- The fixed half of a 60 mm drive ball; it carries the motor unit and plugs onto other toy modules.
- Datum: ball centre, z along the axle toward the plug.
- Plug: collar seats at z = 29. Its guides need a 15.2 bore, tapering 0.55° a side, 7.8 deep. Grooves at 0°, 90°, 180°, 270° take 1.4 wide keys reaching in to radius 6.3; barbs on the diagonals hook 5.3 deep at radius 7.2, backs at 45°.
- Contact board: face z = 20.3, 1 thick, 1.5 holes at x ±7.4. Thirteen 1 mm posts, 2.5 high: centre, four at radius 2.2, eight at 4.4, both rings evenly spaced from 0°.
- Motor carrier: 4.5 mm recesses, floors z = 7.4, at radius 22, angles 90°, 210°, 330°; 2 mm screws reach z = 11.8.
- Turning rim: inner radius 28.9 to z = 8.2; tyre lip 28.8 to z = 10; spokes end at z = 1.8.
- Loads: 9 N payload, 0.28 N m and 30 N pull at the plug.
- 40,000 a year.

The plug enters at the pole, along the direction in which a mould opens, so shell and socket can be one ABS moulding. That saves a joint in the load path. The only undercuts are the backs of the four catches. Windows in the socket's floor let the core reach them.

The contact posts stand in 1.2 mm holes of a raised island whose face is 5.3 mm deep. They end 0.9 mm below it, away from fingers. Two 1.4 mm pegs pass through the board and are staked over it by heat.

Three 4.4 mm bosses enter the carrier's recesses and centre it. Ribs 1.05 to 1.2 mm wide tie them to the 2 mm wall, and each boss takes in 4.4 mm of its screw. Less the screw's 1.6 mm point and the 0.3 mm chamfer at the mouth, 2.5 mm of full thread holds. That is ample for a third of the 30 N pull: 10 N on π × 2 × 2.5 = 16 mm² shears the ABS at 0.6 MPa.

The skirt runs under the turning rim from z = 4, at radius 28.3 or a little less. It keeps at least 0.5 mm from rim and tyre lip and 2.2 mm from the spokes, and covers the gap against fluff.

The model, in CadQuery:

```python
"""Drive shell."""

from math import cos, radians, sin, sqrt, tan
import cadquery as cq

BALL_R = 30
WALL = 2
BALL_FACE = 29
DRAFT = 0.75
RIM_R, BORE_R, CUP_R, ISLAND_R = 9.4, 7.6, 9, 5.7
ISLAND_DEPTH = 5.3
GROOVE_DEPTH, SEAT_DEPTH, BORE_DRAFT = 7.8, 8.7, 0.55
HOLE_PITCH, HOLE_D, HOLE_MOUTH_D = 2.2, 1.2, 1.6
HOLE_FLARE = 0.35  # at the back of each hole; it leads the contact post in and clears its solder
KEY_W, KEY_R, KEY_DEPTH, BRIDGE_W = 1.4, 6.3, 1.9, 1.1
CATCH_W, CATCH_R, CATCH_DEPTH = 2.4, 7.2, 5.3
CATCH_RAMP = 45  # the backs of catch and barb, from the axis; a barb still clicks in where the two lengths stray by 0.2
PEG_D, PEG_X, PEG_PROUD, PEG_HEAD_D, PEG_HEAD_H = 1.4, 7.4, 2.1, 2.6, 0.7  # heat stakes of the contact board
CONTACT_T = 1
CONTACT_BACK = SEAT_DEPTH + CONTACT_T
DIAGONALS = (45, 135, 225, 315)
CONTACTS = {"GND": (0, (0,)), "VBUS": (HOLE_PITCH, (0, 90, 180, 270)), "SDA": (2 * HOLE_PITCH, (90, 180, 270, 0)), "SCL": (2 * HOLE_PITCH, (225, 315, 45, 135))}
PILOT_D = 1.6
BOSS_D = 4.6
BOSS_ANGLES = (90, 210, 330)
SKIRT_R, SKIRT_FROM, SKIRT_TO = 28.3, 10.3, 4
MOUNT_SEAT = 8
MOUNT_SCREW_R = 22


def rise(radius, r):
    """Height of a sphere at the distance r from its axis."""
    return sqrt(radius**2 - r**2)


def polar(r, angle):
    return (r * cos(radians(angle)), r * sin(radians(angle)))


def lean(height):
    """What the draft takes off a wall of that height."""
    return abs(height) * tan(radians(DRAFT))


def section(*points):
    """A closed section in the XZ plane. A point with a third value is reached by an arc of that radius, clockwise if positive."""
    sketch = cq.Workplane("XZ").moveTo(*points[0])
    for x, z, *radius in points[1:]:
        sketch = sketch.radiusArc((x, z), radius[0]) if radius else sketch.lineTo(x, z)
    return sketch.close()


def post(d, root, tip, lead_in=0):
    """A drafted round post or core pin, d across at its tip, with a chamfer of lead_in flaring out at its root."""
    r, way = d / 2 + lean(tip - root), 1 if tip > root else -1
    foot = [(r + lead_in, root), (r, root + way * lead_in)] if lead_in else [(r, root)]
    return section((0, root), *foot, (d / 2, tip), (0, tip)).revolve()


def pilot(mouth, floor):
    """The cored hole for a thread-forming screw."""
    return post(PILOT_D - lean(floor - mouth), mouth, floor, lead_in=0.3)


def web(x0, x1, width, root, tip):
    """A drafted rib along X, that wide at its root."""
    return cq.Workplane("XY", origin=((x0 + x1) / 2, 0, root)).rect(x1 - x0, width).extrude(tip - root, taper=DRAFT)


def turned(part, *angles):
    """Copies of the part, turned about the Z axis."""
    copies = part.rotate((0, 0, 0), (0, 0, 1), angles[0])
    for angle in angles[1:]:
        copies = copies.union(part.rotate((0, 0, 0), (0, 0, 1), angle))
    return copies


def bore(depth):
    """The socket's radius at that depth."""
    return BORE_R - (depth - 0.3) * tan(radians(BORE_DRAFT))


def catch_back(r):
    """Height of a catch's sloped back at that radius; the mouth is at z = 0."""
    return -CATCH_DEPTH - (r - CATCH_R) / tan(radians(CATCH_RAMP))


def socket_outline(face):
    """The socket's section from its rim down the bore, over the island and out along its back."""
    return [(BORE_R + 0.7, face), (BORE_R + 0.3, face), (BORE_R, face - 0.3), (bore(GROOVE_DEPTH), face - GROOVE_DEPTH), (ISLAND_R + 0.05, face - GROOVE_DEPTH),
            (ISLAND_R, face - ISLAND_DEPTH - 0.2), (ISLAND_R - 0.2, face - ISLAND_DEPTH), (0, face - ISLAND_DEPTH), (0, face - SEAT_DEPTH), (CUP_R - 0.1, face - SEAT_DEPTH)]


def pole_outline(radius, face):
    """A socket moulded into the pole of a shell, from the outer sphere to the inner one, with the fine ring round its rim."""
    edge = rise(radius, RIM_R + 0.15)
    return [(RIM_R + 0.15, edge, -radius), (RIM_R - 0.1, edge - 0.15), (RIM_R - 0.3, edge + 0.15), *socket_outline(face), (CUP_R + 0.1, rise(radius - WALL, CUP_R + 0.1))]


def socket_ribs(staked):
    """Four keys with their bridges to the island, four catches and the two pegs for the contact board, as moulded or as staked; the mouth is at z = 0."""
    key = (
        cq.Workplane("XY", origin=(0, 0, -GROOVE_DEPTH - 0.2))
        .slot2D(2 + KEY_W, KEY_W)
        .extrude(GROOVE_DEPTH + 0.2 - KEY_DEPTH, taper=DRAFT)
        .faces(">Z")
        .edges()
        .fillet(0.5)
        .translate((KEY_R + 1 + KEY_W / 2, 0, 0))
    )
    catch = section((BORE_R + 0.3, -0.3), (BORE_R - 0.05, -0.3), (CATCH_R + 0.05, -0.9), (CATCH_R, -CATCH_DEPTH - 0.3), (BORE_R + 0.3, catch_back(BORE_R + 0.3) - 0.3)).extrude(CATCH_W / 2, both=True)
    head = [(PEG_D / 2, 0), (PEG_HEAD_D / 2, 0), (PEG_HEAD_D / 2, PEG_HEAD_H / 2), (PEG_HEAD_D / 2 - 0.4, PEG_HEAD_H), (0, PEG_HEAD_H)]
    stud = [(PEG_D / 2, PEG_PROUD - 0.2), (PEG_D / 2 - 0.2, PEG_PROUD), (0, PEG_PROUD)]
    peg = section((0, -SEAT_DEPTH + 0.3), (PEG_D / 2, -SEAT_DEPTH + 0.3), *[(r, -CONTACT_BACK - z) for r, z in (head if staked else stud)]).revolve()
    bridge = web(ISLAND_R - 0.3, KEY_R + 1, BRIDGE_W, -GROOVE_DEPTH - 0.1, -ISLAND_DEPTH - 0.3)
    return (
        turned(key.union(bridge), 0, 90, 180, 270)
        .union(turned(catch, *DIAGONALS))
        .intersect(cq.Workplane("XY").cylinder(20, CUP_R - 0.5))
        .union(peg.translate((-PEG_X, 0, 0)))
        .union(peg.translate((PEG_X, 0, 0)))
    )


def catch_windows():
    """The windows in the floor through which the mould forms the sloped backs of the catches."""
    window = web(CATCH_R - 0.65, BORE_R + 0.2, CATCH_W + 0.4, -SEAT_DEPTH, -CATCH_DEPTH).cut(
        section((CATCH_R, -CATCH_DEPTH), (CUP_R, -CATCH_DEPTH), (CUP_R, catch_back(CUP_R))).extrude(CATCH_W, both=True)
    )
    return turned(window, *DIAGONALS)


HOLE_PLACES = [polar(r, angle) for r, angles in CONTACTS.values() for angle in angles]


def socket_holes():
    top = -ISLAND_DEPTH
    hole = section((0, top + 0.1), (HOLE_MOUTH_D / 2 + 0.05, top + 0.1), (HOLE_D / 2 + 0.03, top - 0.35), (HOLE_D / 2, HOLE_FLARE - SEAT_DEPTH),
                   (HOLE_D / 2 + HOLE_FLARE + 0.1, -SEAT_DEPTH - 0.1), (0, -SEAT_DEPTH - 0.1)).revolve()
    holes = catch_windows()
    for x, y in HOLE_PLACES:
        holes = holes.union(hole.translate((x, y, 0)))
    return holes


def finish_socket(part, face, staked):
    """Adds keys, catches, pegs and holes to the socket of the part."""
    return part.union(socket_ribs(staked).translate((0, 0, face))).cut(socket_holes().translate((0, 0, face)))


staked = True  # drawn as assembled; False gives the straight pegs that the mould makes

inner = BALL_R - WALL
boss = post(BOSS_D - 0.2, BALL_R, MOUNT_SEAT - 0.6).union(web(0, 6, 1.6, BALL_R, MOUNT_SEAT + 1))
bosses = turned(boss.translate((MOUNT_SCREW_R, 0, 0)), *BOSS_ANGLES).intersect(
    section((0, 0), (0, inner + 0.3), (inner + 0.3, 0, inner + 0.3)).revolve()
)
shell = section((SKIRT_R, SKIRT_TO), (rise(BALL_R, SKIRT_FROM), SKIRT_FROM), *pole_outline(BALL_R, BALL_FACE), (rise(inner, SKIRT_FROM - 0.5), SKIRT_FROM - 0.5, inner),
                (SKIRT_R - 1.5, SKIRT_TO)).revolve()
shell = shell.union(bosses).cut(turned(pilot(MOUNT_SEAT - 0.6, MOUNT_SEAT + 8).translate((MOUNT_SCREW_R, 0, 0)), *BOSS_ANGLES))

result = finish_socket(shell, BALL_FACE, staked)
```
